On the right side of a drone, a satellite receiver with a compass must sit with its centre at least 80 mm outside the hull, away from the battery's leads. This part carries it, along with a radio aerial that hangs beside the way out. The hull offers a window of 62 x 16 mm with a gasket round it and four M2.5 threads on 75 x 19 mm, all about the window's centre. The receiver measures 26 x 44 x 4 mm. Its antenna, 25.5 mm in diameter, stands on a separate flat lid 1.5 mm thick, held by 2.2 mm tapping screws over a foam gasket that is 1.6 mm high when squeezed. The aerial has an M6 stud 7 mm long, and its coax may bend no tighter than 4.5 mm. Rain must stay out to IP54. A hand may load the outer end with 20 N. The drone is made 120 times a year.

This is a closed cable way with a box at its end, at 120 a year. I sinter it in PA12, lying flat so that the boom bends along the layers; no tool is needed.

A flange of 82 x 26 mm takes the four screws, and a spigot locates it in the window with 0.3 mm of play. The boom is an open tray, 22 mm wide and 10 mm high. It leads to a box of 38 x 63 mm centred 91 mm from the hull. A keel, 6 mm wide, stiffens the boom from below. Near the root, 20 N x 100 mm / 184 mm³ gives 11 MPa.

The aerial hangs from a lug 48 mm out. A well in the lug lets the stud end 7 mm under the lid, so the coax can turn flat at its radius. The gasket lies on a ledge 1.6 mm deep, and the six screw bosses stand outside its sealing line.

The part in build123d (millimetres):

```python
"""Right outrigger."""

import functools
from build123d import *

WALL = 2
GASKET_GAP = 1.6
SLOT_W = 82
SLOT_H = 26
SLOT_T = 2.5
SLOT_SCREWS = (75, 19)
WINDOW = (62, 16)
SPIGOT_L = 4
SPIGOT_PLAY = 0.3
CASE_WALL = 2
BOOM_W, BOOM_FLOOR, TRAY_TOP, BOX_X, BOX_SIZE, BOX_FLOOR = 22, -6.5, 3.5, 91, (38, 63), -12.5
AERIAL_AT = (48, 28)
LUG_W = 22
TRAY_WALL, TRAY_RIM, TRAY_BOSS_R, TRAY_WAY_H, KEEL_W = 3, 1.2, 3, 4, 6
LUG_FLOOR = -10.5
LUG_WELL_D = 15
TRAY_SCREWS = [(BOX_X + i * 15, j * 27.5) for i in (-1, 1) for j in (-1, 1)] + [(14, -7), (AERIAL_AT[0] + 7, 15)]
CLEAR = {2.2: 2.6, 2.5: 2.9, 3: 3.4, 4: 4.5, 6: 6.4}
UP, DOWN = (Align.CENTER, Align.CENTER, Align.MIN), (Align.CENTER, Align.CENTER, Align.MAX)
CUT = Mode.SUBTRACT


def pattern(x, y):
    """The four corners of a centred rectangle."""
    return [(i * x / 2, j * y / 2) for i, j in ((-1, -1), (1, -1), (1, 1), (-1, 1))]


def outline(points, plane=Plane.XY, radius=0):
    """A sketch through the points, with rounded corners if a radius is given."""
    with BuildSketch(plane) as sketch:
        Polygon(*points, align=None)
        if radius:
            fillet(sketch.vertices(), radius)
    return sketch.sketch


def rounded(size, radius, plane=Plane.XY, inner=None):
    """A rectangle with round corners, or the frame between two of them."""
    with BuildSketch(plane) as sketch:
        RectangleRounded(*size, radius)
        if inner:
            RectangleRounded(*inner, max(radius - (size[0] - inner[0]) / 2, 1), mode=CUT)
    return sketch.sketch


def holes(places, d, depth=200):
    """Drills along Z through the piece that is being built."""
    with Locations(*places):
        Cylinder(d / 2, depth, mode=CUT)


def slot_plate(plane=Plane.XY):
    with BuildSketch(plane) as sketch:
        RectangleRounded(SLOT_W, SLOT_H, 2.5)
        with Locations(*pattern(*SLOT_SCREWS)):
            Circle(CLEAR[2.5] / 2, mode=CUT)
    return sketch.sketch


def tray_plan(z, inset=0):
    """An outrigger from above: boom, aerial lug and receiver box."""
    (ax, ay), (bw, bl), half, lug = AERIAL_AT, BOX_SIZE, BOOM_W / 2 - inset, LUG_W / 2 - inset
    root, x0, x1, y = SLOT_T + 0.3 + inset, BOX_X - bw / 2 + inset, BOX_X + bw / 2 - inset, bl / 2 - inset
    points = [(root, -half), (x0, -half), (x0, -y), (x1, -y), (x1, y), (x0, y), (x0, half), (ax + lug, half), (ax + lug, ay + lug),
              (ax - lug, ay + lug), (ax - lug, half), (root, half)]
    with BuildSketch(Plane.XY.offset(z)) as sketch:
        Polygon(*points, align=None)
        fillet([v for v in sketch.vertices() if v.X > root + 1], 4)
    return sketch.sketch


@functools.cache
def make_outrigger_right():
    ledge, box = TRAY_TOP - GASKET_GAP, BOX_X - BOX_SIZE[0] / 2
    with BuildPart() as tray:
        extrude(tray_plan(BOOM_FLOOR), TRAY_TOP - BOOM_FLOOR)
        extrude(rounded(BOX_SIZE, 4, Plane((BOX_X, 0, BOOM_FLOOR))), BOX_FLOOR - BOOM_FLOOR)
        extrude(rounded((LUG_W, LUG_W), 4, Plane((*AERIAL_AT, BOOM_FLOOR))), LUG_FLOOR - BOOM_FLOOR)
        extrude(slot_plate(Plane.YZ), SLOT_T)
        with Locations((1, 0, BOOM_FLOOR)):
            Box(4, BOOM_W, TRAY_TOP - BOOM_FLOOR, align=(Align.MIN, Align.CENTER, Align.MIN))
        extrude(outline([(1, BOOM_FLOOR + 1), (1, 1 - SLOT_H / 2), (box + 1, BOOM_FLOOR - 3), (box + 1, BOOM_FLOOR + 1)], Plane.XZ), KEEL_W / 2, both=True)

        # The spigot in the hull's window, the rooms, the well in which the aerial's coax turns, the gasket's rebate and the screw bosses outside it
        spigot = [v - 2 * SPIGOT_PLAY for v in WINDOW]
        extrude(rounded(spigot, 2, Plane.YZ, inner=[v - 2 * WALL for v in spigot]), -SPIGOT_L)
        extrude(tray_plan(BOOM_FLOOR + TRAY_WALL, TRAY_WALL), 20, mode=CUT)
        extrude(rounded([v - 2 * TRAY_WALL for v in BOX_SIZE], 4, Plane((BOX_X, 0, BOX_FLOOR + CASE_WALL))), 20, mode=CUT)
        with Locations((*AERIAL_AT, LUG_FLOOR + TRAY_WALL)):
            Cylinder(LUG_WELL_D / 2, 20, align=UP, mode=CUT)
        extrude(tray_plan(ledge, TRAY_RIM), GASKET_GAP, mode=CUT)
        with Locations((0, 0, BOOM_FLOOR + TRAY_WALL)):
            Box(2 * (SLOT_T + TRAY_WALL + 1), BOOM_W - 2 * TRAY_WALL, TRAY_WAY_H, align=UP, mode=CUT)
        for x, y in TRAY_SCREWS:
            floor = (BOX_FLOOR if x > box else BOOM_FLOOR) + 1
            with BuildSketch(Plane.XY.offset(floor)):
                with Locations((x, y)):
                    Circle(TRAY_BOSS_R + 2.3)
                add(tray_plan(0, TRAY_RIM), mode=Mode.INTERSECT)
            extrude(amount=ledge - floor)
            with Locations((x, y, TRAY_TOP)):
                Cylinder(TRAY_BOSS_R, 2 * GASKET_GAP, align=DOWN)
                Cylinder(0.85, 8.6, align=DOWN, mode=CUT)
        holes([AERIAL_AT], CLEAR[6])
    return tray.part


result = make_outrigger_right()
```
